Water for a pool robot's pump enters round the side of this duct, passes a propeller and leaves through a nozzle that the owner turns by hand. Flow is 9.6 m³/h. No finger may reach the blades from the inlet.

Datum: the gland's flange, on the pump axis. The gland has a 42.6 mm spigot, 2.5 mm high, a 20.7 mm nose up to 12.5 mm, and four 3.2 mm screw holes at 37 mm radius, 38.6° above and below the horizontal on each side. The propeller is 55 mm across, its blades from 23.5 to 33 mm, at 2,800 rpm, clockwise seen from the nozzle. The nozzle's tail, 57 mm across, reaches from 69 back to 51 mm. It has a groove 3.2 mm wide round it at 58 mm, with its floor at 27.1 mm radius, and must turn but not come out. A soft 57 x 2 O-ring on the tail holds its setting. Below, at 36 mm, the filter's grip ends 32.2 mm from the axis. 80,000 a year.

The propeller sets the bore: 56.6 mm leaves 0.8 mm at the blade tips. From there it widens slightly toward the nozzle, which draws the core and gives the tail nearly 0.4 mm of play on each side.

The inlet is a cage of 28 bars between a foot ring and the tube, with gaps under 5 mm. Since the bars must be there, I make them work: skewed by 25° they swirl the water against the propeller, which then takes the swirl out again. A 3 mm radius on the tube's lip helps the water round the corner.

At the open end a seat 60.4 mm across squeezes the O-ring by 15%. One flat-ended 2.9 mm screw from below runs in the nozzle's groove. The stock 13 mm length measures 12.2 to 13 mm, which is too wide a spread here. Its boss ends 39.85 mm from the axis, so a 13 mm screw would go 0.25 mm too deep and press on the groove's floor, and the nozzle must turn. A boss 0.4 mm longer would clear it, but would leave a 12.2 mm screw only 0.45 mm in the groove, hardly more than the nozzle's play. So I have the screw made to 12.4 mm, give or take 0.2 mm: the longest stops 0.15 mm short of the floor, and the shortest reaches 0.85 mm into the groove.

It is moulded in ABS. The core through the bore meets the other half between the bars, and only the screw's boss needs a slide.

CAD program (CadQuery, mm):

```python
"""Duct. z runs along the jet and y is up; the gland's flange, the datum, lies at z = 87."""

import math
import cadquery as cq

WALL = 3
SIGNS = (-1, 1)
PILOT_SMALL = 2.3
CLEAR_SMALL = 3.2
PIN_DRAFT = 0.6
KEEPER_X, KEEPER_GROOVE = 145, (27.1, 3.2)  # a screw in the duct runs in a groove of the nozzle's tail: radius of its floor, width
TUBE_END = 84
GLAND_R = 21.3
DUCT_X, DUCT_END, DUCT_R, DUCT_BORE = 107, 156, 31.7, 28.3
DUCT_THROAT, DUCT_LIP = DUCT_X + 4, 3  # where the rounded inlet ends, and its radius
DUCT_FOOT_X, DUCT_FOOT_T, GUARD_BARS, GUARD_T = TUBE_END + WALL, 2.5, 28, 1.8  # gaps under 5 mm keep a child's finger out
GUARD_SKEW = 25  # the bars are guide vanes: they swirl the water against the propeller, and it leaves the blades straight
DUCT_SCREW_R, DUCT_ANGLES = 37, [half + s * 3 * 360 / GUARD_BARS for half in (0, 180) for s in SIGNS]
NOZZLE_RING = (57, 2)  # a soft O-ring, fitted with silicone grease: it keeps a nozzle's setting, and lets the fingertips turn it


def tan(degrees):
    return math.tan(math.radians(degrees))


def polar(r, degrees):
    return r * math.cos(math.radians(degrees)), r * math.sin(math.radians(degrees))


def turned(profile):
    """A profile of (radius, height), revolved about z."""
    return cq.Workplane("XZ").polyline(profile).close().revolve(360, (0, 0, 0), (0, 1, 0))


def post(x, y, z0, z1, d, draft=1.0):
    """A boss or a cored hole: d across at z1, growing toward its root at z0."""
    return turned([(0, z0), (d / 2 + abs(z1 - z0) * tan(draft), z0), (d / 2, z1), (0, z1)]).translate((x, y, 0))


def pilot(x, y, z0, z1, d):
    """A cored hole for a thread-forming screw, with its mouth at z0."""
    return post(x, y, z0, z1, d + 0.1 - 2 * abs(z1 - z0) * tan(PIN_DRAFT), PIN_DRAFT)


def duct_screws():
    """Where a duct and its gland are screwed on, seen along the jet."""
    return [polar(DUCT_SCREW_R, angle) for angle in DUCT_ANGLES]


KEEPER_LENGTH = 12.6  # the longest: the screw is made to 12.4 +- 0.2, as a stock ST2.9 x 13 may be 13 long and press on the groove's floor
KEEPER_BOSS = KEEPER_GROOVE[0] + 0.15 + KEEPER_LENGTH


def under_duct(body):
    """Turn a body from z to point down from the jet's axis, at the keeper screw."""
    return body.rotate((0, 0, 0), (1, 0, 0), 90).translate((0, 0, KEEPER_X))


def keeper_hole():
    return under_duct(pilot(0, 0, KEEPER_BOSS + 1, DUCT_BORE - 1, PILOT_SMALL))


GUARD_R = DUCT_BORE - 1.3  # the guard's foot ring is smaller than the bore, so that the mould's halves meet between the bars


def guard_room():
    """The cone inside the guard's bars."""
    foot = DUCT_FOOT_X + DUCT_FOOT_T
    return turned([(0, foot), (GUARD_R, foot), (DUCT_BORE, DUCT_THROAT), (0, DUCT_THROAT)])


def guard_bar(thickness, beyond):
    """A skewed bar that meets the duct's rim on the x axis, and runs on so far beyond it."""
    return (
        cq.Workplane(cq.Plane(origin=(0, 0, DUCT_THROAT), xDir=(1, 0, 0), normal=(0, 0, -1)))
        .moveTo((beyond - 10) / 2, 0)
        .rect(beyond + 10, thickness)
        .extrude(DUCT_THROAT - DUCT_FOOT_X, taper=PIN_DRAFT)
        .rotate((0, 0, 0), (0, 0, 1), -GUARD_SKEW)
        .translate((DUCT_R, 0, 0))
    )


def ring(bore, outside, z0, z1):
    return turned([(bore / 2, z0), (outside / 2, z0), (outside / 2, z1), (bore / 2, z1)])


def make_duct():
    seat = NOZZLE_RING[0] / 2 + NOZZLE_RING[1] * 0.85
    tube = [(DUCT_BORE, DUCT_THROAT), (DUCT_BORE + 1, DUCT_X), (DUCT_R + 0.6, DUCT_X), (DUCT_R, DUCT_END), (seat + 0.4, DUCT_END),
            (seat, DUCT_END - 0.8), (seat, DUCT_END - 3.2), (DUCT_BORE + 0.55, DUCT_END - 3.2)]
    foot = DUCT_FOOT_X + DUCT_FOOT_T

    # from the foot ring to a screw's boss
    web = guard_bar(3.2, 4).cut(ring(2 * DUCT_R, 2 * DUCT_SCREW_R, DUCT_X, DUCT_THROAT))

    guard = ring(2 * GLAND_R + 0.2, 2 * GUARD_R, DUCT_FOOT_X, foot)
    bar = guard_bar(GUARD_T, 0)
    for k in range(GUARD_BARS):
        guard = guard.union(bar.rotate((0, 0, 0), (0, 0, 1), 360 * k / GUARD_BARS))
    for angle in DUCT_ANGLES:
        guard = guard.union(web.rotate((0, 0, 0), (0, 0, 1), angle))
    guard = guard.cut(guard_room())

    # the inlet's inner edge is rounded
    duct = turned(tube).edges("<Z").edges(cq.selectors.RadiusNthSelector(0)).fillet(DUCT_LIP)
    duct = duct.union(guard)
    for x, y in duct_screws():
        duct = duct.union(post(x, y, DUCT_X, DUCT_FOOT_X, 10.2))
    duct = duct.union(under_duct(post(0, 0, DUCT_R - 1.5, KEEPER_BOSS, 6.4)))
    for x, y in duct_screws():
        duct = duct.cut(post(x, y, DUCT_X + 1, foot, 6.2))
        duct = duct.cut(post(x, y, foot + 0.5, DUCT_FOOT_X - 1, CLEAR_SMALL))
    return duct.cut(keeper_hole())


result = make_duct()
```
